Inside a vacuum source, heater current passes from a feedthrough pin in a slanted port to a connector beside the cell's axis. Design the conductor between them.

- Datum: the main sealing plane, z = 0, positive toward the heater. Distances "out" are from the cell's axis, in the plane of the port's slant.
- Connector: 1.6 mm bore parallel to the cell's axis, 13.85 mm out, from z = 16. Its screw presses at z = 19; the heater's wire occupies it from z = 22.5.
- A ceramic bush, 1.6 mm in bore, surrounds the conductor from z = 1 to 16.
- The port's axis crosses z = 0 at 18 mm out and leans outward by 18° toward the rear.
- The pin is parallel to that axis, 3.95 mm nearer the cell's axis. It ends 62 mm down the port, in a socket that takes 5 mm of 1.5 mm wire.
- 8.7 A at 40 V, in ultra-high vacuum; 250 °C bake.
- Two per source, 80 a year.

The lines of the connector and the pin meet exactly in the sealing plane, so one 18° bend joins them. The lead is a 1.5 mm molybdenum wire, which fits the socket and passes the 1.6 mm bores. Molybdenum gives off practically nothing in vacuum and is stiff enough to hold its shape when the socket is pushed onto the pin.

The front leg reaches z = 21.5. That is 2.5 mm past the clamping screw and 1 mm short of the heater's wire. The rear leg is 63.3 mm long from the corner and ends against the pin.

The bend's radius is 4 mm. It uses only 0.63 mm of each leg (4 × tan 9°), so the wire is straight again before the bush begins at z = 1. A radius above about 6.3 mm would carry the curve into the bush.

The lead wastes little power. Its 85 mm have about 2.6 mΩ cold, which at 8.7 A makes 0.2 W.

The part in FreeCAD (millimetres):

```python
"""Inner power lead. The origin is its corner, in the main sealing plane and 13.85 mm out from the cell's axis; x points outward."""

from math import cos, radians, sin, tan
import FreeCAD as App
import Part
from FreeCAD import Vector

EDGE = 0.5  # the lead ends this far short of the connector's middle
PORT_X = 18
PORT_ANGLE = 18
PIN_PITCH = 7.9
PIN_FROM = 62
SHORT_BEAD = 15
BEAD_Z = 1
BARREL_L = 12
LEAD_D, LEAD_Y, LEAD_BEND = 1.5, PIN_PITCH / 2, 4
INNER_X, OUTER_X = (PORT_X + k * LEAD_Y / cos(radians(PORT_ANGLE)) for k in (-1, 1))
BARREL_Z = {INNER_X: BEAD_Z + SHORT_BEAD, OUTER_X: BEAD_Z + 2 * SHORT_BEAD}


def lead_path(x):
    """From the barrel connector to the bend at the sealing plane, and down the port to the pin."""
    angle = radians(PORT_ANGLE)
    slant = PIN_FROM - (x - PORT_X) * sin(angle)
    down = Vector(sin(angle), 0, -cos(angle))
    tangent = LEAD_BEND * tan(angle / 2)

    top = Vector(0, 0, BARREL_Z[x] + BARREL_L / 2 - EDGE)
    bend_start = Vector(0, 0, tangent)
    bend_mid = Vector(LEAD_BEND * (1 - cos(angle / 2)), 0, tangent - LEAD_BEND * sin(angle / 2))
    bend_end = down * tangent
    return Part.Wire([
        Part.LineSegment(top, bend_start).toShape(),
        Part.Arc(bend_start, bend_mid, bend_end).toShape(),
        Part.LineSegment(bend_end, down * slant).toShape(),
    ])


x = INNER_X
path = lead_path(x)
d = LEAD_D

start = Vector(0, 0, BARREL_Z[x] + BARREL_L / 2 - EDGE)
profile = Part.Wire([Part.Circle(start, Vector(0, 0, -1), d / 2).toShape()])
wire = path.makePipeShell([profile], True, False)

result = wire
Part.show(result)
```
